A child will block this toy's wheels, and this gear is what slips. It is the last gear of the train and sits loose on a 2.5 mm steel axle. A spring holds it against a pinion that is fast on the axle.

Measure along the axle from that pinion's face:
- Four ramped dogs stand out from the face towards your gear, at 90° to each other. They are 0.55 mm high, 1.8 mm wide at the root and 0.8 mm at the tip, and reach 2.9 mm from the axis.
- On your gear's far side presses a coil spring, 3.6 mm outside and 2.8 mm inside, with 4 N.
- Another gear's wheel stands 2.9 mm from the face and overlaps yours.

The driving pinion has 10 teeth, module 0.5, 20°, shift +0.4, at 10 mm centres; the ratio is 3:1. Speed is about 300 rpm, and slip comes at up to 27 mN m. Make 200,000 a year.

A 3:1 ratio on a 10-tooth pinion at 10 mm centres means 30 teeth, shifted −0.4 to match. Slipping sets the width: the gear must climb 0.55 mm over the dogs before it meets the wheel 2.9 mm away. At 2.2 mm wide it does so with 0.15 mm left.

I mould it in acetal, which slides well on the steel axle and survives repeated slipping. The notches and teeth lie in the same mould half, so they share one centre.

The four notches are 0.6 mm deep, 0.05 mm more than the dogs, so the ramps seat on their flanks and not on the floor. They reach 3.1 mm from the axis, 0.2 mm past the dogs. At 27 mN m the dogs share 27 / 2.1 = 13 N, 3 to 4 MPa on their fully seated ramps.

The spring side stays flat. A 2.65 mm bore runs freely on the axle and is still smaller than the spring's inside, so the wire has a full seat.

The part in build123d (millimetres):

```python
"""Output gear. z = 0 is the side that the spring presses on; the pinion's face lies at z = 2.2, where the notches open."""

import math
from build123d import *

PLAY = 0.2
MODULE, BACKLASH, PRESSURE_ANGLE = 0.5, 0.1, 20
STAGES = {"motor": (9, 27, 0.4), "first": (10, 30, 0.4), "second": (10, 30, 0.4), "axle": (14, 28, 0.2)}  # pinion, wheel, profile shift
AXLE_BORE = 2.65
OUTPUT_X = (37, 39.2)
DOG_H = 0.55
DOG_R = 2.9


def rod(d, start, end):
    way = Vector(end) - Vector(start)
    return Solid.make_cylinder(d / 2, way.length, Plane(start, z_dir=way))


def gear_outline(teeth, shift, first_tooth):
    """Involute teeth; the first stands at that angle."""
    pressure, pitch = math.radians(PRESSURE_ANGLE), MODULE * teeth / 2
    base, root, tip = pitch * math.cos(pressure), pitch + MODULE * (shift - 1.25), pitch + MODULE * (min(shift, 0.3) + 1)
    involute = lambda a: math.tan(a) - a
    half = lambda r: (MODULE * (math.pi / 2 + 2 * shift * math.tan(pressure)) - BACKLASH / 2) / (2 * pitch) + involute(pressure) - involute(math.acos(min(base / r, 1)))
    polar = lambda r, a: (r * math.cos(a), r * math.sin(a))
    radii, edges = (base, (base + tip) / 2, tip), []
    for k in range(teeth):
        a, step = math.radians(first_tooth) + k * 2 * math.pi / teeth, 2 * math.pi / teeth
        rise, fall = [polar(r, a - half(r)) for r in radii], [polar(r, a + half(r)) for r in radii[::-1]]
        edges += [Edge.make_line(polar(root, a - half(base)), rise[0]), Edge.make_three_point_arc(*rise), Edge.make_line(rise[-1], fall[0]), Edge.make_three_point_arc(*fall),
                  Edge.make_line(fall[-1], polar(root, a + half(base))), Edge.make_three_point_arc(polar(root, a + half(base)), polar(root, a + step / 2), polar(root, a + step - half(base)))]
    return Face(Wire(edges))


def gear_wheel(stage, z):
    _, teeth, shift = STAGES[stage]
    return gear_outline(teeth, -shift, 180 / teeth).moved(Pos(Z=z))


def shank(d, z0, z1):
    return rod(d, (0, 0, z0), (0, 0, z1))


def dogs(radius, grow=0.0):
    """The clutch's four ramped dogs, which point to -z from z = 0."""
    with BuildPart() as cross:
        for plane in (Plane.XZ, Plane.YZ):
            with BuildSketch(plane):
                Polygon((-0.9, 0), (-0.4 + grow, -DOG_H - grow), (0.4 - grow, -DOG_H - grow), (0.9, 0), align=None)
            extrude(amount=radius + 1, both=True)
        Cylinder(radius, 4, mode=Mode.INTERSECT)
    return cross.part


width = OUTPUT_X[1] - OUTPUT_X[0]
with BuildPart() as gear:
    extrude(gear_wheel("second", 0), width)
    add([dogs(DOG_R + PLAY, 0.05).moved(Pos(Z=width)), shank(AXLE_BORE, 0, width)], mode=Mode.SUBTRACT)

result = gear.part
```
